Where a robot's arm leaves its torso, a joint stands out sideways from a mounting plate. This part encloses the joint up to the first turning piece of the arm, so that no finger or dirt gets in. It carries no arm load, only knocks, but it shows. 200 a year.

Heights are from the plate's outer face, on the joint's axis.

- The plate has four 3.4 mm holes on a 102 mm circle, open from behind, and is round to 110 mm.
- On the plate's outer face, the nearest screw head is 8.5 mm across and stands 58.6 mm from the axis.
- The joint is 96 mm across up to 31 mm, and its screw heads, within the same diameter, end at 34 mm.
- The turning piece starts at 40 mm. It is 81 mm across up to 74 mm, then steps out to 86 mm.
- The sleeve must never touch the turning piece.

Everything inside is round, so the sleeve is turned, from 6061, and painted black outside. The bore, the foot's face and the threads stay bare: there is only 0.1 mm all round the joint, which paint could fill.

The bore follows what it covers. It is 96.2 mm wide to a height of 36 mm, past the screw heads, then narrows to 83 mm. That leaves 1 mm all round the turning piece. The sleeve ends at 73.5 mm, so only a 0.5 mm gap shows below the step.

The foot is 108 mm across and 12 mm high, and clears the nearest screw head on the plate by 0.4 mm. It gives the four M3 threads about 1.4 mm of metal on either side and room for 7.5 mm of thread. The screws come from behind the plate, so none shows.

Above the foot the outside tapers in towards the arm. The wall thins to about 1.5 mm over the end of the joint, which is enough for a cover, and ends in a 3 mm rim with a rounded edge.

The model, in CadQuery:

```python
"""Root sleeve. z = 0 is where the turning piece starts, 40 mm out from the plate's outer face; the foot stands at z = -40."""

import cadquery as cq

LEAD_IN = 0.5
GAP = 0.5  # between links that turn on each other
PITCH = 0.5  # M3

RING = 96  # reducer, outside
LENGTH = 34  # from its output face to its back
HOUSING_FLANGE = 6
CUP, CUP_LENGTH, CUP_SOCKET = 86, 48, 14  # twist cup: outside, length, depth of the socket
SLEEVE, SLEEVE_END, SLEEVE_CIRCLE = 108, 87, 102

SHOULDER_SEAT_DEPTH = LENGTH + HOUSING_FLANGE

foot, end = -SHOULDER_SEAT_DEPTH, CUP_LENGTH - CUP_SOCKET - GAP
ring_bore, bore = RING / 2 + 0.1, CUP / 2 - 1.5
profile = [
    (ring_bore, foot),
    (SLEEVE / 2, foot),
    (SLEEVE / 2, foot + 12),
    (ring_bore + 2, foot + 24),
    (ring_bore + 1.5, -4),
    (SLEEVE_END / 2 + 4, 8),
    (SLEEVE_END / 2 + 1, end),
    (bore, end),
    (bore, 0),
    (ring_bore, -4),
]

sleeve = (
    cq.Workplane("XZ")
    .polyline(profile)
    .close()
    .revolve(360, (0, 0), (0, 1))
    .faces("<Z")
    .edges()
    .chamfer(LEAD_IN)
    .faces(">Z")
    .edges(cq.selectors.RadiusNthSelector(-1))
    .fillet(1.5)
)

# M3 tapped holes in the foot
d, thread = 3, 7.5  # thread: tapped depth
core = d - PITCH
depth = thread + 2 * PITCH
tool = (
    cq.Workplane("XZ")
    .polyline([
        (0, -0.2),
        (d / 2, -0.2),
        (d / 2, thread),
        (core / 2, thread),
        (core / 2, depth),
        (0, depth + 0.6 * core / 2),
    ])
    .close()
    .revolve(360, (0, 0), (0, 1))
    .val()
)
holes = (
    cq.Workplane("XY", origin=(0, 0, foot))
    .polarArray(SLEEVE_CIRCLE / 2, 0, 360, 4)
    .eachpoint(lambda loc: tool.moved(loc))
)

result = sleeve.cut(holes)
```
